A small gear spins on a fixed pin and must not slide off its front end. The pin's journal is 1.45 mm in diameter and ends in a shoulder; from there a 1.25 mm tip runs on for 0.9 mm. The gear has a 1.5 mm bore, its end face stops 0.2 mm short of the shoulder (0.1 to 0.3 mm, by the thickness of the washer chosen behind the gear), and its teeth have a root diameter of 2.85 mm. In use the gear is pushed the other way, so the part to be designed takes only shaking and light touches. The teeth should stay in view, so it should keep inside the root diameter. It is fitted by hand once the gear is on the pin, beside finished plastic gears; 20 are needed a year.

The load is next to nothing, but the part has to go on without heat or tools near the gears. A plain ring of acetal, pressed on by hand, does that and runs quietly against the gear if they touch.

Its bore is 1.2 mm on the 1.25 mm tip, a grip of 0.05 mm, with a 0.05 mm lead-in at the end that goes on first. It is pushed up to the pin's shoulder, which sets the 0.2 mm of end play. A lead-in of 0.1 mm would be too wide for that: the tip spreads its mouth from 1.4 to about 1.44 mm, which leaves under 0.01 mm of the shoulder's width to stop the collar. It could then ride onto the shoulder by up to 0.1 mm, which is all the play there is with the thickest washer. At 0.05 mm the mouth spreads from 1.3 to about 1.35 mm; that leaves about 0.05 mm to stop it, and it is still pressed on gently.

The outside is 2.3 mm. That covers the gear's 1.5 mm bore by 0.4 mm all round and stays inside the tooth roots. The length of 0.9 mm uses the whole tip. It is turned from rod in one chucking.

The part in CadQuery (millimetres):

```python
"""Crown collar. z runs along the pin's axis to its front end; depths count the other way, and the pin's shoulder is at z = 2.7."""

import cadquery as cq

PINION_TOP = -2.5
CROWN_PLAY = 0.2  # under the collar; 0.3 with the thinnest washer and 0.1 with the thickest
COLLAR_D = 2.3
COLLAR_LENGTH = 0.9
COLLAR_BORE = 1.2  # 0.05 tight on the pin's tip
COLLAR_EDGE = 0.05  # lead-in; at 0.1 it could ride onto the pin's shoulder
COLLAR_SEAT = PINION_TOP - CROWN_PLAY

result = (
    cq.Workplane("XY", origin=(0, 0, -COLLAR_SEAT))
    .circle(COLLAR_D / 2)
    .circle(COLLAR_BORE / 2)
    .extrude(COLLAR_LENGTH)
    .faces("<Z")
    .edges(cq.selectors.RadiusNthSelector(0))
    .chamfer(COLLAR_EDGE)
)
```
